The thin top covers of a small unmanned aircraft are screwed only at their ends. Between the screws, suction can spring their long lower edges outward. We need a small retainer on the cover that stops this but lets the cover lift straight off.

Measure from the fuselage centreline and from the mid-height of the square tube that runs along each side. The tube is 8 × 8 mm, with its inner face 95.6 mm out and its outer face 103.6 mm out. The cover's inside face is 103.9 mm out at 6 mm up, and 103.5 mm out at 20 mm up.

Take 10 N outward on each retainer. The cover grows lengthwise in the sun by up to 2 mm, so the retainer must slide along the tube. The cover's outside stays unbroken. We need 480 a year.

The retainer has to reach over the tube and catch its inner face, so it becomes a hook. I sinter it in PA12: a few hundred small hooks don't need a mould.

A flange 20 mm long and nearly 14 mm high is bonded to the cover. From its foot a 2.5 mm shelf crosses the tube with about 2 mm to spare, so the cover doesn't rest on it. A 2.5 mm leg then drops behind the tube with 0.3 mm of play. That holds the edge in but leaves it free to slide lengthwise.

The leg's last 4 mm taper away from the tube, so that the hook finds its way down when the cover is lowered. With 10 N near the end of the full face, 7.2 mm below the shelf, the leg sees about 3.5 MPa (72 N mm over 20.8 mm³), which is little for nylon.

The model, in CadQuery:

```python
"""Cover tongue. Bonded inside a cover's edge."""

import math
import cadquery as cq

BOND = 0.12  # glue line
SLIP = 0.3
PLY = 3
HULL = [
    (0, 12, -46, -70, -58, 2.0, 2.0),
    (100, 46, 7, -90, -46, 2.1, 2.3),
    (190, 70, 49, -97, -30, 2.4, 2.7),
    (270, 86, 76, -100, -9, 2.6, 3.0),
    (330, 95, 92, -101, 0, 2.7, 3.3),
    (500, 105, 121, -103, 0, 2.9, 4.4),
    (630, 105, 135, -104, 0, 3.0, 5.6),
    (850, 105, 142, -105, 0, 3.0, 7.0),
    (1100, 105, 142, -105, 0, 3.0, 7.0),
    (1450, 105, 141, -105, 0, 3.0, 7.0),
    (1790, 105, 131, -105, 0, 3.0, 7.0),
    (1835, 105, 129, -105, 0, 3.0, 7.0),
    (1925, 105, 125, -105, -34, 3.1, 5.4),
    (2100, 102, 106, -104, -34, 2.8, 4.4),
    (2300, 86, 69, -99, -34, 2.4, 3.0),
    (2485, 54, 20, -88, -34, 2.0, 2.0),
]
NOSE_DOME = 22
DRAFT = 1.5
HULL_SKIN, COVER_SKIN = 1.1, 0.9
SPINE_SEAM = 1095
COVER_LIP_RUN = 350
JOINERS = ((1146, 16, 297, 3), (1566, 30, 457, 7))  # y, tube, x of its lock screws, height over the root's chord
SLEEVE = 2  # a sleeve is this much wider than its tube
CANARD_ROD_Y = 585
ROD_D = 10
ON_SLEEVE = (SLEEVE + PLY) / 2 + 0.1  # from a tube to the middle of the frame that carries its sleeve
FRAME_Y = (530, CANARD_ROD_Y + ROD_D / 2 + ON_SLEEVE, 810, *(y + d / 2 + ON_SLEEVE for y, d, _, _ in JOINERS), 1787)
LONGERON = 8


def tan(degrees):
    return math.tan(math.radians(degrees))


def faired(rows, at):
    """The row at a station, on curves that pass through the given rows and never overshoot them."""
    rates = [[(v - u) / (b[0] - a[0]) for u, v in zip(a, b)] for a, b in zip(rows, rows[1:])]
    k = max([0, *(i for i, row in enumerate(rows[:-1]) if row[0] <= at)])
    slope = lambda i: [2 * p * q / (p + q) if p * q > 0 else 0 for p, q in zip(rates[max(i - 1, 0)], rates[min(i, len(rates) - 1)])]
    h = rows[k + 1][0] - rows[k][0]
    t = (at - rows[k][0]) / h
    return [(1 + 2 * t) * (1 - t) ** 2 * a + t * (1 - t) ** 2 * h * p + t * t * (3 - 2 * t) * b + t * t * (t - 1) * h * q
            for a, b, p, q in zip(rows[k], rows[k + 1], slope(k), slope(k + 1))][1:]


def hull_row(y):
    return faired(HULL, y)


def hull_surface(y, angle, side=1, lip=0):
    """A point on the upper (1) or lower (-1) half; the angle runs from the left edge (0) to the right (180)."""
    half, top, bottom, mid, *fullness = hull_row(y)
    dome = math.sqrt(1 - max(1 - y / NOSE_DOME, 0) ** 2)
    high = (top + lip * max(1 - (y - SPINE_SEAM) / COVER_LIP_RUN, 0) ** 2 if side > 0 else bottom) - mid
    n, c, s = fullness[side < 0], math.cos(math.radians(angle)), math.sin(math.radians(angle))
    r = (abs(c) ** n + abs(s) ** n) ** (-1 / n)
    return cq.Vector((half - tan(DRAFT) * abs(high) * r * s) * r * c * dome, y, mid + high * r * s * dome)


def hull_normal(y, angle, side=1, lip=0):
    around = hull_surface(y, angle + 0.05, side, lip) - hull_surface(y, angle - 0.05, side, lip)
    along = hull_surface(y + 0.02, angle, side, lip) - hull_surface(y - 0.02, angle, side, lip)
    return along.cross(around).normalized() * side


def hull_point(y, angle, side=1, inset=0, lip=0):
    """The same point on a surface that lies inset under the skin's outside."""
    point, n = hull_surface(y, angle, side, lip), hull_normal(y, angle, side, lip)
    across = cq.Vector(n.x, 0, n.z if 0 < angle < 180 else 0)
    return point - across * (inset / across.Length ** 2)


def hull_at(y, inset, before):
    """The first point, from the keel up the left side, of which a test no longer holds."""
    low, high = -90, 90
    for _ in range(20):
        angle = (low + high) / 2
        point = hull_point(y, abs(angle), 1 if angle > 0 else -1, inset)
        low, high = (angle, high) if before(point) else (low, angle)
    return point


def side_x(y, z, half, inset):
    """How far out a strip may lie that reaches half its width above and below z."""
    return min(hull_at(y, inset, lambda p: p.z < z + edge).x for edge in (-half, half))


def longeron_x(y):
    return side_x(y, 0, LONGERON / 2, SEAT + 0.03)


SEAT = HULL_SKIN + BOND
COVER_SEAT = COVER_SKIN + BOND
LONGERON_X = longeron_x(FRAME_Y[2])

low, high = (hull_point(SPINE_SEAM, angle, 1, COVER_SEAT) for angle in (2.5, 8))
face = LONGERON_X - LONGERON - SLIP
tongue = (
    cq.Workplane("XZ")
    .polyline([
        (face, low.z),
        (low.x, low.z),
        (high.x, high.z),
        (high.x - 1.5, high.z),
        (low.x - 2.5, low.z + 2.5),
        (face - 2.5, low.z + 2.5),
        (face - 2.5, -5),
        (face - 1.5, -5),
        (face, -1),
    ])
    .close()
    .extrude(10, both=True)
)

result = tongue
```
